We need the cylindrical wall of a welded compressor capsule, 400 a year. It holds helium and oil at up to 24 bar and lines up the pump with its motor, whose air gap is 0.5 mm.

Heights count from the pump's top face, angles about the axis.
- Pump block: 132.9 across, reaching 32 down. It must locate on its top face.
- Steel ring under it, 8 thick, with free lobes at the wall at 96, 216 and 336°; these get welded to the shell.
- Stator: 133.08 across, from +60 to +180, held by shrinking.
- End caps: straight skirts 134.6 across, rims at −41 and +184.
- Suction collar: 24 across, at 49°, −16.
- Oil tube: 6.35 across, at 187°, −36.5.
- A water coil of 140 inside diameter lies round the outside.

Brackets are welded on outside before the stator goes in.

The coil outside and the stator inside leave a 3.5 mm wall, so I start from drawn S235 tube of 140, which welds well, and bore it from both ends.

A land of 131 bore is left between the pump and the stator, 60 long. Its lower edge stops the pump and its upper edge stops the stator, so one feature sets both heights. Beyond it the bore is 133, which grips the stator by 0.08. Welding brackets distorts the tube, so these seats keep stock and are ground in line afterwards. A relief of 133.6, 3 wide, at each shoulder lets the wheel run out.

The ends open to 135 for the caps, which enter 8 below and 6 above. The wall is thinnest there: 2.4 MPa × 67.5 / 2.5 = 65 MPa. Three 6 mm holes over the ring's lobes take plug welds. Collar and oil tube get holes of 24.25 and 6.45. Chamfers of 0.5 lead the caps in.

CAD program (FreeCAD, mm):

```python
"""Capsule shell. The pump block's top face lies against the lower edge of the land, and the stator on its upper edge.

z = 0 is the shell's lower end, 49 below the pump's top face. The height constants count from the floor under the
compressor, where that face is at 169 (CYLINDER_TOP)."""

import FreeCAD as App
import Part
from FreeCAD import Vector
from math import cos, radians, sin

Z = Vector(0, 0, 1)


def polar(r, angle):
    return Vector(r * cos(radians(angle)), r * sin(radians(angle)), 0)


SOCKET_14 = 6.45
SHELL_D, SHELL_T, SHELL_Z, SHELL_LEAD = 140, 3.5, (120, 359), 0.5
SHELL_BORE = SHELL_D - 2 * SHELL_T
LAND_D = 131
SHELL_RELIEF = (133.6, 3)
CAP_SEAT_D = 135
PLUG_WELD_D = 6
TOP_CAP_Z = (353, 420)
BOTTOM_CAP_Z = (103, 128)
SUMP_ANGLE = 187
SUMP_Z = 132.5
VANE_ANGLE = 24
SUCTION_LAG = 25
CYLINDER_H = 32
CYLINDER_Z = 137
CYLINDER_TOP = CYLINDER_Z + CYLINDER_H
PUMP_Z = CYLINDER_Z + CYLINDER_H / 2
LOBE_ANGLES = (12, 132, 252)
CARRIER_T = 8
SUCTION_COLLAR = (24, 20, 17)
STACK_Z = 229
SUCTION_ANGLE = VANE_ANGLE + SUCTION_LAG
SHELL_PORTS = [(SUCTION_ANGLE, PUMP_Z, SUCTION_COLLAR[0] + 0.25), (SUMP_ANGLE, SUMP_Z, SOCKET_14),
               *[(VANE_ANGLE + a + 60, CYLINDER_Z - CARRIER_T / 2, PLUG_WELD_D) for a in LOBE_ANGLES]]


def drill(p, at, along, d, depth):
    return p.cut(Part.makeCylinder(d / 2, depth, at, along))


def end_edges(p):
    """The edges of a part's lowest and highest face."""
    levels = [v.Z for v in p.Vertexes]
    ends = (min(levels), max(levels))
    return [e for e in p.Edges if any(abs(e.CenterOfMass.z - z) < 1e-3 for z in ends)]


def sleeve(d, bore, length):
    return Part.makeCylinder(d / 2, length).cut(Part.makeCylinder(bore / 2, length))


length, (relief_d, relief_w) = SHELL_Z[1] - SHELL_Z[0], SHELL_RELIEF
p = sleeve(SHELL_D, LAND_D, length)
for way, shoulder, cap_rim in ((-Z, CYLINDER_TOP, BOTTOM_CAP_Z[1]), (Z, STACK_Z, TOP_CAP_Z[0])):
    p = drill(p, Z * (shoulder - SHELL_Z[0]), way, SHELL_BORE, length)
    p = drill(p, Z * (shoulder - SHELL_Z[0]), way, relief_d, relief_w)
    p = drill(p, Z * (cap_rim - SHELL_Z[0]), way, CAP_SEAT_D, length)
p = p.removeSplitter()
p = p.makeChamfer(SHELL_LEAD, [e for e in end_edges(p) if abs(e.Curve.Radius - CAP_SEAT_D / 2) < 1e-3])
for angle, z, d in SHELL_PORTS:
    p = drill(p, Z * (z - SHELL_Z[0]), polar(1, angle), d, SHELL_D)

result = p
Part.show(result)
```
